A microscope's nosepiece and its slide, 10 N together, are raised by a steel pinion with 24 teeth of module 0.5, 20° pressure angle and a 7 mm wide face. We need the rack it drives, 3,000 a year. The slide offers an upright shoulder 17.5 mm from the pinion's axis, and in front of it a flat seat 8 mm wide, square to that axis and 1 mm inside one end of the pinion's face; with the slide at its zero position the seat runs from 13 mm below the axis to 39.5 mm above it. From there the slide travels 1.5 mm down and 6.5 mm up, a separate stop ends the stroke, and the weight always hangs on the teeth. Two M3 threads in the seat, 3.2 mm from the shoulder, take the rack's screws; at zero they lie 8.2 mm below the axis and 3.8 mm above it.

The rack must carry 10 N over 8 mm of travel and keep its mesh with the pinion. It is sawn from brass, which runs well against a steel pinion, and its teeth are milled with a module 0.5 rack cutter.

At 5 mm thick it stays 1 mm inside the pinion's face on both sides, so its whole width is in mesh. The 20 mm length leaves at least 5.7 mm beyond the pitch point at either end of the stroke. From tooth tips to back it measures 12 mm, so pushing the back against the shoulder sets the depth of mesh. Two 3.4 mm holes for M3 screws leave the play for that.

The gaps are 0.08 mm wider than half a pitch. Weight holds one flank in contact, so this play doesn't reach the focus. A tooth is 1.16 mm thick at its root: 10 x 1.125 / (5 x 1.16² / 6) = 10 MPa.

CAD program (FreeCAD, mm):

```python
"""Rack, placed as with the slide at zero. z is up; the pinion's axis runs along y, at x = -90 and z = 63."""

import math
import FreeCAD as App
import Part
from FreeCAD import Vector


def tan(angle):
    return math.tan(math.radians(angle))


FOCUS_AT = (-90, 63)
RACK_MODULE, PINION_TEETH, RACK_SIZE, RACK_SEAT, RACK_Z, RACK_GAPS = 0.5, 24, (12, 5, 20), 17, 60.8, range(-7, 6)
PITCH_R, RACK_BACKLASH = RACK_MODULE * PINION_TEETH / 2, 0.08  # weight keeps the teeth on one flank
RACK_TIP = FOCUS_AT[0] + PITCH_R - RACK_MODULE
RACK_BACK = RACK_TIP + RACK_SIZE[0]
RACK_SCREWS = [(RACK_BACK - 3.2, RACK_Z + z) for z in (-6, 6)]
RACK_FRONT = RACK_SEAT - RACK_SIZE[1]

pitch = math.pi * RACK_MODULE


def half(depth):
    return pitch / 4 + RACK_BACKLASH / 2 + (RACK_MODULE - depth) * tan(20)


def gap(z):
    """The space between two teeth, centred on z."""
    depth = 2.25 * RACK_MODULE
    profile = [(0, -half(0)), (depth, -half(depth)), (depth, half(depth)), (0, half(0))]
    points = [Vector(RACK_TIP + x, RACK_FRONT, z + dz) for x, dz in profile]
    return Part.Face(Part.makePolygon(points + points[:1])).extrude(Vector(0, RACK_SIZE[1], 0))


rack = Part.makeBox(*RACK_SIZE, Vector(RACK_TIP, RACK_FRONT, RACK_Z - RACK_SIZE[2] / 2))
gaps = [gap(FOCUS_AT[1] + k * pitch) for k in RACK_GAPS]
holes = [Part.makeCylinder(3.4 / 2, RACK_SIZE[1] + 2, Vector(x, RACK_FRONT - 1, z), Vector(0, 1, 0)) for x, z in RACK_SCREWS]

result = rack.cut(gaps + holes).removeSplitter()
Part.show(result)
```
